- Houses the gears of a steered drive wheel in oil and carries the wheel's load up to a slewing ring. 150 a year.
- Datum: steering axis x = 0, floor z = 0.
- Tyre 254 × 127, centred on x = 0, z = 127. The wheel's hollow is 132 across at x = 8 and 142 at x = 63.
- Wheel shaft at z = 127: bearing cup Ø80 with a 1 mm shim, its back at x = 28; seal 72 × 7 on the wheel side; cover at x = 150, spigot 176, eight M6 on 193.
- Crown wheel Ø166, x = 100 to 150.
- Upright pinion cartridge at x = 108: Ø60, flange Ø90 seated at z = 276, four M6 on 76.
- Spur wheel Ø181.5 above it, z = 294 to 314. The motor's pinion drives it from x = 0: Ø40.5, z = 292 to 316, with an end screw down to z = 284.
- Lid at z = 325, held by five M8 at 0°, ±40° and ±80° from the x axis and set by two Ø5 dowels at ±60°, all 106 from the cartridge's axis; seven M10 on 184 lead to the ring.
- Loads at the tyre: 4,300 N upward, 3,900 N along the floor.
- A wall stands 235 from the steering axis.

The case has to reach round the tyre: a gear pan above it, a bevel drum beside it, and a neck between them that takes the whole wheel load. A hollow, closed shape like this at 150 a year is a sand casting. Ductile iron stands the shocks of a solid tyre.

Both shaft axes lie in one plane, so the pattern parts there, with 1.5° of draft to each side. One core forms the gear room and is held through three openings: pan, drum mouth and wheel nose.

The neck is 76 across round the 60 bore. It is set 1 mm outward, which leaves 7.5 mm to the tyre. Bending there is √(469² + 952²) = 1,060 N m, or 40 MPa on 26,400 mm³, and the neck flares into the pan. The nose, about 102 across, reaches into the wheel's hollow to bring the inner bearing close to the load. The cup's seat is 80.01, so the cup slides out by hand to change its shim. Bores have 30° lead-ins.

The model, in FreeCAD:

```python
"""Gear case."""

import math
import FreeCAD as App
import Part
from FreeCAD import Vector

DRIVE_Y = 665
TYRE = (254, 127, 165.1)
BEARINGS = {30207: (35, 72, 18.25, 17, 15, 8.7, 17), 30208: (40, 80, 19.75, 18, 16, 9.4, 17), 32005: (25, 47, 15, 15, 11.5, 5.2, 19)}
SHIM = 1  # chosen at assembly to set the bevel mesh and the wheel bearings' preload; none lies behind a pressed ring
SPUR_MODULE = 1.5
SPUR_TEETH = (25, 119)
LAY_X = SPUR_MODULE * sum(SPUR_TEETH) / 2
PAN_Z, PAN_FLOOR, PAN_OUT, PAN_IN, CAST_DRAFT = (264, 325), 278, (106, 115), (78, 97), 1.5
DRUM_X, DRUM_D, DRUM_ROOM, DRUM_PILOT, NECK_D, NOSE_X, NOSE_D, SEAL_D = (69, 150), 208, (82, 172), 176, 76, 13, 102, 72
CARTRIDGE_D, CARTRIDGE_Z, CARTRIDGE_FLANGE, CARTRIDGE_BOLTS, LAY_SEATS = 60, 276, 90, 76, (214, 286)
WHEEL_SEATS = (48, 150)
COVER_BOLTS = 193
SEAL_SEAT = (15, 24)
LEAD_IN = 2
LEAD_ANGLE = 30
CUP_SHOULDER = 69
CUP_PLAY = 0.01
SLEW_BOLTS = (184, 270)


def sin(angle):
    return math.sin(math.radians(angle))


def cos(angle):
    return math.cos(math.radians(angle))


def tan(angle):
    return math.tan(math.radians(angle))


def polar(radius, count, first=0, centre=(0, 0)):
    """Points evenly spaced on a circle."""
    return [(centre[0] + radius * cos(first + 360 * k / count), centre[1] + radius * sin(first + 360 * k / count)) for k in range(count)]


def pos(x, y, z):
    return App.Placement(Vector(x, y, z), App.Rotation())


def rot(axis, angle):
    return App.Placement(Vector(0, 0, 0), App.Rotation(axis, angle))


FLIP = rot(Vector(1, 0, 0), 180)
TO_X = rot(Vector(0, 1, 0), 90)
DRIVE = pos(0, DRIVE_Y, 0)
WHEEL = DRIVE * pos(0, 0, TYRE[0] / 2) * TO_X


def prism(face, low, high):
    """A face in the XY plane extruded from low to high along z."""
    return face.translated(Vector(0, 0, low)).extrude(Vector(0, 0, high - low))


def drill(body, d, points, top, depth, frame=App.Placement()):
    """Holes in a body, at points of a frame, from z = top downward."""
    return body.cut([Part.makeCylinder(d / 2, depth, Vector(x, y, top - depth)).transformed(frame.toMatrix()) for x, y in points])


def turned(profile):
    """A solid of revolution about z through (diameter, z) corners; a third number chamfers the corner."""
    corners, points = [Vector(p[0] / 2, 0, p[1]) for p in profile], []
    for k, (p, corner) in enumerate(zip(profile, corners)):
        beside = corners[k - 1], corners[(k + 1) % len(corners)]
        points += [corner + (other - corner).normalize() * p[2] for other in beside] if len(p) > 2 else [corner]
    face = Part.Face(Part.makePolygon(points + points[:1]))
    return face.revolve(Vector(0, 0, 0), Vector(0, 0, 1), 360)


def lobes(near, far, reach):
    """Two circles of radius near and far, reach apart along x, joined by their tangents."""
    lean = math.degrees(math.acos((near - far) / reach))
    a, b = Vector(near * cos(lean), near * sin(lean), 0), Vector(reach + far * cos(lean), far * sin(lean), 0)
    c, d = Vector(a.x, -a.y, 0), Vector(b.x, -b.y, 0)
    return Part.Face(Part.Wire([
        Part.Arc(a, Vector(-near, 0, 0), c).toShape(),
        Part.LineSegment(c, d).toShape(),
        Part.Arc(d, Vector(reach + far, 0, 0), b).toShape(),
        Part.LineSegment(b, a).toShape(),
    ]))


def lead_in(body, d, mouth):
    """Chamfers a bore of a body; the mouth's z points out of it."""
    cone = Part.makeCone(d / 2 - tan(LEAD_ANGLE), d / 2 + LEAD_IN * tan(LEAD_ANGLE), LEAD_IN + 1, Vector(0, 0, -LEAD_IN - 1))
    return body.cut(cone.transformed(mouth.toMatrix()))


ON_WHEEL = DRIVE.inverse() * WHEEL
RIM_R = (PAN_IN[1] + PAN_OUT[1]) / 2
LID_SCREWS, LID_DOWELS = ([(LAY_X + RIM_R * cos(a), RIM_R * sin(a)) for a in angles] for angles in ((-80, -40, 0, 40, 80), (-60, 60)))
SLEW_SCREWS = polar(SLEW_BOLTS[0] / 2, 12, -60)
COLUMN_SCREWS = SLEW_SCREWS[5:]
CUP_X = (WHEEL_SEATS[0] - BEARINGS[30208][2], WHEEL_SEATS[1] + BEARINGS[30208][2])
CASE_CUP_SEAT = BEARINGS[30208][1] + CUP_PLAY  # 80 H6: this cup stands still under its load, and slides out by hand to free the backlash shim
COVER_SCREWS = polar(COVER_BOLTS / 2, 8, 22.5)


def draft_off(body, frame):
    """Takes from the casting all that lies under a frame's XY plane, with draft to both sides of the parting y = 0."""
    for side in (1, -1):
        under = Part.makeBox(1000, 1000, 500, Vector(-500, -500, -500))
        tilted = frame * rot(Vector(1, 0, 0), side * CAST_DRAFT)
        body = body.cut(under.transformed(tilted.toMatrix()))
    return body


def case_outside():
    """Gear pan, neck, bevel drum and wheel nose as one solid."""
    pan = prism(lobes(*PAN_OUT, LAY_X), PAN_Z[0] - 1, PAN_Z[1])
    pan = draft_off(pan, pos(0, 0, PAN_Z[0]))

    drum = Part.makeCylinder(DRUM_D / 2, DRUM_X[1] - DRUM_X[0] + 1, Vector(0, 0, DRUM_X[0] - 1)).transformed(ON_WHEEL.toMatrix())
    drum = draft_off(drum, ON_WHEEL * pos(0, 0, DRUM_X[0]))
    nose = turned([(0, NOSE_X - 1), (NOSE_D, NOSE_X - 1), (NOSE_D + 4, DRUM_X[0] - 4), (NOSE_D + 20, DRUM_X[0] + 4), (0, DRUM_X[0] + 4)])
    drum = drum.fuse(nose.transformed(ON_WHEEL.toMatrix())).removeSplitter()
    drum = draft_off(drum, ON_WHEEL * pos(0, 0, NOSE_X))

    neck = turned([(0, -67), (NECK_D, -67), (NECK_D, -20), (NECK_D + 20, -3), (NECK_D + 20, 8), (0, 8)])
    neck.translate(Vector(LAY_X + 1, 0, PAN_Z[0]))
    return pan.fuse(neck).fuse(drum).removeSplitter()


def case_room(past=1):
    """The cored room for the gears, which runs past the three openings."""
    room = prism(lobes(*PAN_IN, LAY_X), PAN_FLOOR, PAN_Z[1] + past)
    room = room.makeFillet(5, [e for e in room.Edges if abs(e.CenterOfMass.z - PAN_FLOOR) < 0.01])
    neck = Part.makeCylinder((CARTRIDGE_D - 7) / 2, PAN_FLOOR + 1 - LAY_SEATS[0] + 9, Vector(LAY_X + 0.5, 0, LAY_SEATS[0] - 9))
    drum = turned([(0, NOSE_X - past), (SEAL_D - 6, NOSE_X - past), (SEAL_D - 6, CUP_X[0] + 3), (74, CUP_X[0] + 3), (74, DRUM_ROOM[0]),
                   (DRUM_ROOM[1], DRUM_ROOM[0], 4), (DRUM_ROOM[1], DRUM_X[1] + past), (0, DRUM_X[1] + past)])
    return room.fuse(neck).fuse(drum.transformed(ON_WHEEL.toMatrix())).removeSplitter()


case = case_outside().cut(case_room())
case = drill(case, CARTRIDGE_FLANGE + 4, [(LAY_X, 0)], PAN_FLOOR + 1, PAN_FLOOR + 1 - CARTRIDGE_Z)
case = drill(case, CARTRIDGE_D, [(LAY_X, 0)], PAN_FLOOR, PAN_FLOOR - LAY_SEATS[0] + 10)
case = drill(case, 6, polar(CARTRIDGE_BOLTS / 2, 4, 45, (LAY_X, 0)), CARTRIDGE_Z, 10)
case = drill(case, 8, LID_SCREWS, PAN_Z[1], 18)
case = drill(case, 5, LID_DOWELS, PAN_Z[1], 12)
case = drill(case, 10, COLUMN_SCREWS, PAN_Z[1], 20)
case = drill(case, DRUM_PILOT, [(0, 0)], DRUM_X[1], 10, ON_WHEEL)
case = drill(case, CASE_CUP_SEAT, [(0, 0)], DRUM_X[1], DRUM_X[1] - CUP_X[0] + SHIM, ON_WHEEL)
case = drill(case, CUP_SHOULDER, [(0, 0)], CUP_X[0], CUP_X[0] - SEAL_SEAT[0], ON_WHEEL)
case = drill(case, SEAL_D + 8, [(0, 0)], SEAL_SEAT[0], 5, ON_WHEEL)
case = drill(case, SEAL_D, [(0, 0)], SEAL_SEAT[1], 15, ON_WHEEL)
case = lead_in(case, SEAL_D, ON_WHEEL * pos(0, 0, SEAL_SEAT[0]) * FLIP)
case = lead_in(case, CASE_CUP_SEAT, ON_WHEEL * pos(0, 0, DRUM_ROOM[0]))
case = lead_in(case, DRUM_PILOT, ON_WHEEL * pos(0, 0, DRUM_X[1]))
case = lead_in(case, CARTRIDGE_D, pos(LAY_X, 0, CARTRIDGE_Z))
case = drill(case, 6, COVER_SCREWS, DRUM_X[1], 16, ON_WHEEL)

result = case.removeSplitter()
Part.show(result)
```
